- A lifting propeller for a palm-size quadcopter, turning anticlockwise seen from above.
- It must give at least 0.5 N at 21,000 rpm for no more than 4.6 mN m. Hover is near 15,000 rpm; unloaded it may reach 30,000.
- Datum: the motor's flat seat, on the rotor axis.
- Motor: seat 14.8 mm across, 1.5 mm shaft standing 3.6 mm above it. The bell around the seat is 17.8 mm across, its rim 0.6 mm under the seat; it turns with the propeller. Two M1.4 threads lie 9 mm apart across the axis, in a cap 1.8 mm thick. The screws are 3 mm long with 2.5 mm heads.
- Around it: a duct of radius 32.
- Below: struts whose tops rise from 7.6 mm under the seat at radius 9.4 to 2.1 mm under it at the duct.
- Above: guard bars, 8.9 mm up at the axis and 5.8 mm at radius 30.
- The ring beside it carries a dash, 3 x 1.3 mm, so that users fit the right hand.
- It will strike curtains and furniture. Yearly need: 200,000.

Blades that hit furniture should bend before they snap, so this is injection-moulded PA6.

Three blades sweep a radius of 30.5, which leaves 1.5 mm to the duct. They are cambered aerofoils, widest at radius 13. Their pitch falls from about 23° there to 15° at the tip, because the tip moves faster. Thickness goes from 1.15 to 0.85 mm over that length, with a 0.3 mm trailing edge. I estimate 0.57 N at 21,000 rpm, to be tested.

The shaft centres the 14 mm hub in a 1.55 mm hole, and the two screws carry the torque: 4.6 N mm / 9 mm = 0.51 N each. Their heads sit in 2.9 mm recesses on a 1.4 mm floor, so 1.6 mm of thread enters the 1.8 mm cap without coming through. The hub is cored out from below to keep its walls thin. A dash on top matches the ring's.

The part in CadQuery (millimetres):

```python
"""Propeller CCW."""

import math
import cadquery as cq

DRAFT = 1
SMALL_CLEAR = 1.6
SMALL_WELL = 2.9
MARK_D, MARK_L, MARK_DEEP = 1.3, 3, 0.25  # a dot marks the clockwise propellers and their rings, a dash the others
SHAFT_D = 1.5
PROP_PCD = 9
HUB_D, HUB_H, HUB_FLOOR, BLADES = 14, 4.4, 1.4, 3
BLADE = [(5, 3.6, 3.5, -2.8, 0.6, 1.4), (8, 5.9, 3.8, -4.4, -0.3, 1.3), (13, 7.7, 4, -6.2, -2, 1.15), (20, 7, 3.6, -5.7, -1.1, 1),
         (26, 5.6, 3.1, -4.7, -0.15, 0.9), (30.6, 4.3, 2.7, -3.7, 0.5, 0.85)]
AEROFOIL = ((0.08, 0.42), (0.2, 0.64), (0.38, 0.82), (0.55, 0.95), (0.72, 1), (0.87, 0.8), (0.96, 0.33))  # along the chord from the trailing edge, share of the thickness beyond the edge's
PROP_R, TIP_R, CAMBER, TRAILING_T = 30.5, 2.5, 0.05, 0.3


def lean(height, angle=DRAFT):
    return height * math.tan(math.radians(angle))


def post(at, d, z0, z1, angle=0.5):
    """A round post or core pin, d across at z0 and narrowing toward z1 by its draft."""
    height, foot, way = abs(z1 - z0), cq.Vector(*at, z0), cq.Vector(0, 0, 1 if z1 > z0 else -1)
    if angle:
        return cq.Solid.makeCone(d / 2, d / 2 - lean(height, angle), height, foot, way)
    return cq.Solid.makeCylinder(d / 2, height, foot, way)


def mouth(at, d, z, way):
    """The lead-in of a hole that runs from z along way."""
    return cq.Solid.makeCone(d / 2 + 0.3, d / 2 - 0.2, 0.5, cq.Vector(*at, z), cq.Vector(0, 0, way))


def camber_point(row, t):
    """A point on a blade section's middle line: t runs from 0 at the trailing to 1 at the leading edge."""
    radius, lead_y, lead_z, trail_y, trail_z, _ = row
    return cq.Vector(radius, trail_y + (lead_y - trail_y) * t, trail_z + (lead_z - trail_z) * t + 4 * CAMBER * (lead_y - trail_y) * t * (1 - t))


def blade_section(row):
    """A cambered aerofoil with a round nose and a thin trailing edge."""
    stations, nose = ((0, 0), *AEROFOIL), camber_point(row, 1)
    faces = []
    for way in (1, -1):
        points = [camber_point(row, t) + cq.Vector(0, 0, way * (TRAILING_T + share * (row[5] - TRAILING_T)) / 2) for t, share in stations] + [nose]
        run = [1 - math.sqrt(1 - t) for t, _ in stations] + [1]
        tangents = [(points[1] - points[0]) * (1 / run[1]), cq.Vector(0, 0, -way * 1.5 * row[5])]
        faces.append(cq.Edge.makeSpline(points, tangents=tangents, parameters=run, scale=False))
    return cq.Wire.assembleEdges([*faces, cq.Edge.makeLine(faces[1].startPoint(), faces[0].startPoint())])


def make_blade():
    """One blade, trimmed to the rounded tip."""
    outline = [(0, -12), (PROP_R - 8, BLADE[-1][3] - 3), (PROP_R + 1, BLADE[-1][3] + 1),
               (PROP_R + 1, BLADE[-1][1] - 1), (PROP_R - 8, BLADE[-1][1] + 3), (0, 12)]
    disc = cq.Workplane("XY").circle(PROP_R).extrude(2 * HUB_H, both=True).rotate((0, 0, 0), (0, 0, 1), 180)
    tip = (
        cq.Workplane("XY").polyline(outline).close().extrude(2 * HUB_H, both=True)
        .intersect(disc)
        .edges("|Z").filter(lambda e: e.Center().x > PROP_R - 1).fillet(TIP_R)
    )
    return cq.Workplane(obj=cq.Solid.makeLoft([blade_section(row) for row in BLADE])).intersect(tip)


def propeller_body():
    """The anticlockwise propeller without its mark."""
    propeller = cq.Workplane(obj=post((0, 0), HUB_D, 0, HUB_H, 0.6)).faces(">Z").edges().chamfer(0.25)
    blade = make_blade()
    for i in range(BLADES):
        propeller = propeller.union(blade.rotate((0, 0, 0), (0, 0, 1), i * 360 / BLADES))

    for at in [(0, way * PROP_PCD / 2) for way in (-1, 1)]:
        propeller = propeller.cut(post(at, SMALL_WELL, HUB_H, HUB_FLOOR, DRAFT)).cut(post(at, SMALL_CLEAR - 0.1, 0, HUB_H, 0))
    propeller = propeller.cut(post((0, 0), SHAFT_D + 0.05, 0, HUB_H, 0)).cut(mouth((0, 0), SHAFT_D, 0, 1))

    # cored out from below
    r, x = HUB_D / 2 - 1.2, (SMALL_WELL + 2.3) / 2
    y = math.sqrt(r**2 - x**2)
    profile = cq.Sketch().segment((x, y), (x, -y)).arc((x, -y), (r, 0), (x, y)).assemble().vertices().fillet(0.6)
    pocket = cq.Workplane("XY").placeSketch(profile).extrude(HUB_H - 1.4, taper=DRAFT)
    return propeller.cut(pocket).cut(pocket.rotate((0, 0, 0), (0, 0, 1), 180))


def make_propeller_ccw():
    top = cq.Plane(origin=(-PROP_PCD / 2, 0, HUB_H), xDir=(0, 1, 0), normal=(0, 0, -1))
    mark = cq.Workplane(top).slot2D(MARK_L, MARK_D).extrude(MARK_DEEP, taper=10)
    return propeller_body().cut(mark)


result = make_propeller_ccw()
```
